A revolving serving stand must neither mark a polished table nor turn on it when a guest pushes the tray. Design what goes between foot and table.

- The foot's underside has a flat wooden land from 226 to 274.8 mm across. Inside it the wood is 1 mm higher.
- A screw head at the centre ends 0.6 mm above the land and must stay off the table.
- The empty stand weighs 33 N. Turning its tray puts up to 0.8 Nm on the foot.
- The stand must resist tipping, so support is wanted far out.
- It should not be seen from a chair.
- It is wiped with a damp cloth.
- Yearly number: 60.

Rubber does both jobs. I use non-marking EPDM sheet, 1 mm thick, laser-cut to a plain ring and glued to the land. No mould is needed for 60 a year.

The outer diameter is 268 mm. This puts the tipping edge 134 mm from the axis and still hides the rubber 3.4 mm inside the foot's edge. The bore of 230 mm keeps the ring 2 mm clear of the step in the wood, so all of it is backed.

At a friction of 0.6 and a mean radius of 125 mm, the empty stand holds 33 × 0.6 × 0.125 = 2.5 Nm against the 0.8 Nm of turning. A dish on one side loads the ring unevenly and lowers that figure, so it needs a test. The 1 mm thickness also lifts the screw head to 1.6 mm above the table.

CAD program (FreeCAD, mm):

```python
"""Grip ring."""

import FreeCAD as App
import Part
from FreeCAD import Vector

GRIP_D, GRIP_BORE, GRIP_T = 268, 230, 1  # a ring of non-marking rubber
outer = GRIP_D
inner = GRIP_BORE
thickness = GRIP_T

disc = Part.makeCylinder(outer / 2, thickness).cut(
    Part.makeCylinder(inner / 2, thickness)
)

result = disc
Part.show(result)
```
